A tool pocket swings 90° on this pin at every tool change. Measured from the pin's middle, a machine bracket 25.8 mm wide with a 12 mm bore sits centrally, and an M6 screw passes through bracket and pin at the middle to hold the pin still. The pocket's two 12 H7 plastic bores run on it from 13 to 33 mm on each side. Together they load it with up to 600 N, at worst along the screw's direction. It works greased, in coolant mist. 30,000 are needed a year.

The plastic bores turn and the pin stands still, so it needs a hard, smooth surface. It is C45: a headed blank, cross drilled, hardened, ground and blackened.

At 11.9 mm it has 0.1 mm of play in the bores. At 66 mm it fills both to their outer ends, which keeps the pocket's sideways tilt small.

The middle hole is 6.4 mm for the M6 screw, with an 8 mm countersink on the side where the screw enters. It is also the weakest section. If the bracket held the pin only at its middle, 300 N at 23 mm would give 6,900 N mm. The section left beside the hole has a modulus of about 42 mm³, so the stress is 165 MPa, about half the yield of C45 even before hardening.

Chamfers of 0.5 mm lead the pin through the bores.

The part in CadQuery (millimetres):

```python
"""Pivot pin."""

import cadquery as cq

CHAMFER = 0.5
WIDTH = 66
PIN_HOLE = 12  # H7, the pocket's two bores, reamed in line
PIN_D = PIN_HOLE - 0.1  # running fit
CROSS_HOLE = 6.4  # for the M6 screw that fixes the pin to the bracket
CROSS_SINK = 8

pin = (
    cq.Workplane("XY")
    .circle(PIN_D / 2)
    .extrude(WIDTH / 2, both=True)
    .edges("%CIRCLE")
    .chamfer(CHAMFER)
    .copyWorkplane(cq.Workplane("XZ", origin=(0, -PIN_D / 2, 0)))
    .pushPoints([(0, 0)])
    .cskHole(CROSS_HOLE, CROSS_SINK, 90)
)

result = pin
```
